A robot's little finger stands on a carrier that swings 15 degrees toward the palm, to close a grasp round small things. Origin: middle of the swing axis (z, toward the fingertips); x toward the thumb, y to the back.

- Palm's fork: 11.6 mm between its faces. A 3 mm pin runs in two flanged bushes, 4.5 mm outside, flange 0.75 mm, which this part holds.
- Between them on the pin: a 9.8 mm pulley and a return spring, whose leg is 7.6 mm long.
- A tendon leaves the pulley at 4.5 mm radius, in the plane z = -2.5, and ends on this part.
- Finger bracket: back at y = 3.4, pin at x = -14.5, z = 27.5, fanned 15.5 degrees outward; M2.5 screw 10.5 mm below.
- The palm plate's edge, at x = -2.8, may serve as a stop.
- Load: 20 N at the fingertip, 130 mm from the hinge's middle.
- 10,000 a year.

The fingertip's 20 N makes 2.6 N m at a hinge whose bushes stand 9.4 mm apart, so the two cheeks are pushed opposite ways with 277 N each. The fingertip also lies 43 mm out from the axis, so the tendon holds it with 190 N at its 4.5 mm radius, and brings the lower cheek to about 400 N. That decides the material and the shape. The link is injection-moulded in stainless steel, which gives thin, strong walls in one piece.

A 3.2 mm web joins the cheeks 8.8 mm from the axis, just past the spring's leg, so they work as a box and don't twist the thin plate. The plate is 1.6 mm thick, and 3.5 mm behind the finger's bracket. The tendon runs over the plate's rounded edge and is knotted in a countersunk hole 13.4 mm from the axis, behind the web.

The plate's inner edge stands 0.2 mm off the palm's, and meets it 2 degrees past flat, which saves a separate stop. The cheeks are milled to 9.9 mm over both, and the bush seats reamed in line.

The model, in CadQuery:

```python
"""Arch link. The origin is the hand's, at the wrist: the middle of the swing axis lies at ARCH_AT. The axes run as in the brief."""

import math
import cadquery as cq

DRAFT = 1.2
LEAD_IN = 0.3
PLAY = 0.2
X, Y, Z = cq.Vector(1, 0, 0), cq.Vector(0, 1, 0), cq.Vector(0, 0, 1)
PIN_D = 3
BUSH = (PIN_D, 4.5, 2, 7.5, 0.75)  # bore, outside, width, flange, flange width, which is its wall; 67 MPa under the fingertip's load, of 250 allowed
TONGUE = (3.6, 5.2)
FORK = (5.5, 7.2)
TONGUE_R = 5.2
FORK_FACE, END_PLAY, FACED, FACING_D = 5.8, 0.1, 4.1, 6  # a fork's milled faces; the play at each flange; how far past the axis the cutter goes, and its diameter
TONGUE_FACE = FORK_FACE - END_PLAY - BUSH[4]
WEB_START = 7.2
CORD_X = -2.5
CORD_HOLE = 1.1
CORD_MOUTH = 2.3
SPREAD_Y = 3
BRACKET_SCREW = -10.5
FINGERS = {"index": (21.5, 78.5, 0), "middle": (3.5, 82.5, -8.5), "ring": (-17, 72.5, -13), "little": (-38.5, 57.5, -15.5)}  # spread axis x, z; fan
ARCH_AT = cq.Vector(-24, 6.8, 30)
PLATE = (SPREAD_Y + FORK[1], SPREAD_Y + FORK[1] + 1.6)  # the faces of this part's plate, in line with the palm plate's
ARCH_WEB, ARCH_KNOT = (8.8, 12), 13.4  # from the arch's axis: the faces of the web between its cheeks, past the spring's leg, and the tendon's knot
ARCH_STOP = -26.8  # the palm plate's edge, which this part's plate meets 2 degrees past flat
PARTING = sum(PLATE) / 2
RIB = 1.8
BAND_Y = 13.7
HEAD_ROOM = 2.7


def lean(depth, angle=DRAFT):
    return depth * math.tan(math.radians(angle))


def box(u0, u1, v0, v1):
    return [(u0, v0), (u1, v0), (u1, v1), (u0, v1)]


def bar(a, b, width):
    """The outline of a rib from a to b."""
    a, b = cq.Vector(*a), cq.Vector(*b)
    side = (b - a).normalized().cross(Z) * (width / 2)
    return [(p.x, p.y) for p in (a + side, b + side, b - side, a - side)]


def prism(points, start, end, radius=0):
    """A convex outline in x and z, drawn along y from start to end; it narrows by the draft."""
    outline = cq.Sketch().polygon([*points, points[0]])
    if radius:
        outline = outline.vertices().fillet(radius)
    return cq.Workplane("XZ", origin=(0, start, 0)).placeSketch(outline).extrude(start - end, taper=DRAFT)


def parted(points, low, parting, high):
    """The same, drafted both ways from the parting."""
    return prism(points, parting, low).union(prism(points, parting, high))


def bore(at, along, d, depth):
    return cq.Solid.makeCylinder(d / 2, depth + 0.2, at - along * 0.2, along)


def countersink(at, along, d, mouth):
    wide, narrow = mouth / 2 + 0.3, d / 2 - 0.1
    return cq.Solid.makeCone(wide, narrow, wide - narrow, at - along * 0.3, along)


def bracket_screw(name):
    x, z, fan = FINGERS[name]
    fan = math.radians(fan)
    return cq.Vector(x + BRACKET_SCREW * math.sin(fan), PLATE[1], z + BRACKET_SCREW * math.cos(fan))


def back_band(outline, name, top=BAND_Y):
    """Thickens the plate behind a knuckle bracket, and leaves room for its screw's head."""
    depth = BAND_Y + 1 - PLATE[1]
    room = cq.Solid.makeCone(HEAD_ROOM, HEAD_ROOM + lean(depth), depth, bracket_screw(name), Y)
    return prism(outline, PARTING, top, 1.5).cut(room)


def mould_arch_link():
    """The little finger's metacarpal: a tongue on the arch axis and a plate for its bracket."""
    grow, edge, stop = lean(PARTING - ARCH_AT.y), ARCH_AT.x - WEB_START, ARCH_STOP - PLAY
    web, tail = (ARCH_AT.x - face for face in ARCH_WEB)
    low, high = ARCH_AT.z - TONGUE[1] - grow, ARCH_AT.z + TONGUE[1] + grow

    # the cheeks and the web between them, trimmed to the tongue's side view
    link = prism(box(-40, web, low + 1, high - 1), PARTING, 0)
    for s in (1, -1):
        link = link.union(parted(box(-40, -15, *sorted((ARCH_AT.z + s * (TONGUE[0] - grow), ARCH_AT.z + s * (TONGUE[1] + grow)))), 0, PARTING, 13))
    side_view = (
        cq.Workplane("XY", origin=(0, 0, ARCH_AT.z))
        .polyline([(ARCH_AT.x + TONGUE_R, ARCH_AT.y), (ARCH_AT.x + TONGUE_R + grow, PARTING), (ARCH_AT.x + TONGUE_R - 1, ARCH_AT.y + TONGUE_R), (edge, PLATE[1]), (tail + 0.5, PLATE[1]),
                   (tail, PARTING), (tail + 0.2, 3.4), (ARCH_AT.x, ARCH_AT.y - TONGUE_R)])
        .close()
        .extrude(9, both=True)
        .union(cq.Workplane("XY", origin=ARCH_AT.toTuple()).circle(TONGUE_R).extrude(9, both=True))
    )
    link = link.intersect(side_view)

    # the plate: two convex outlines, which meet in the inner corner at (edge, high + 3)
    inner = (edge - (stop - edge) / 2, high + 3 - (44 - high - 3) / 2)
    plate = parted([(edge, low), (edge, 53), (-32.8, 62.5), (-43.4, 60.6), (-42, 42), (ARCH_AT.x - ARCH_KNOT - 1.6, low)], PLATE[0], PARTING, PLATE[1])
    plate = plate.union(parted([inner, (stop, 44), (stop, 53), (-32.8, 62.5), (-43.4, 60.6)], PLATE[0], PARTING, PLATE[1]))
    link = link.union(plate)

    link = link.union(prism(bar((edge - 1.4, high - 1), (-30, 46.5), RIB), PARTING, 3.4))
    link = link.union(back_band([(edge - 0.8, high + 1), (-29.2, 44), (-29.6, 53), (-33.2, 61.6), (-41.4, 60.2), (-39.6, 43), (-35, high + 1)], "little"))

    # the tendon lies on the plate's round edge
    round_r = PLATE[1] - PARTING
    cord = cq.Workplane("XY", origin=(0, 0, ARCH_AT.z + CORD_X))
    groove = (
        cord.polyline(box(edge - round_r, edge + 0.5, PLATE[0] - 0.5, PLATE[1] + 0.5))
        .close()
        .extrude(0.8, both=True)
        .cut(cord.moveTo(edge - round_r, PARTING).circle(round_r).extrude(1, both=True))
    )
    return link.cut(groove)


def arch_facings(sweep=6, reach=FACED):
    """Both cheeks of the hinge are milled in one set-up, by a cutter that points down beside them."""
    offset = TONGUE_FACE + FACING_D / 2
    return (
        cq.Workplane(cq.Plane(origin=(ARCH_AT - X * reach).toTuple(), xDir=(0, 0, 1), normal=(1, 0, 0)))
        .pushPoints([(-offset, 0), (offset, 0)])
        .slot2D(2 * sweep + FACING_D, FACING_D, 90)
        .extrude(2 * reach + 2)
    )


def arch_holes():
    # one bore through the two cheeks, with a lead-in on both
    near, far = ARCH_AT - Z * TONGUE_FACE, ARCH_AT + Z * TONGUE_FACE
    mouth = BUSH[1] + 2 * LEAD_IN
    seats = [bore(near, Z, BUSH[1], 2 * TONGUE_FACE + 1 + BUSH[1] / 2), countersink(near, Z, BUSH[1], mouth), countersink(far, -Z, BUSH[1], mouth)]

    # the knuckle bracket's screw and the end of its spread pin
    x, z, _ = FINGERS["little"]
    bracket = [bore(bracket_screw("little"), -Y, 2.7, 2.6), bore(cq.Vector(x, BAND_Y, z), -Y, PIN_D + 0.1, BAND_Y - PLATE[0] + 1.2)]

    knot = cq.Vector(ARCH_AT.x - ARCH_KNOT, PLATE[1], ARCH_AT.z + CORD_X)
    return [*seats, *bracket, bore(knot, -Y, CORD_HOLE, 2.4), countersink(knot, -Y, CORD_HOLE, CORD_MOUTH)]


piece = mould_arch_link().cut(arch_facings())
for tool in arch_holes():
    piece = piece.cut(tool)

result = piece
```
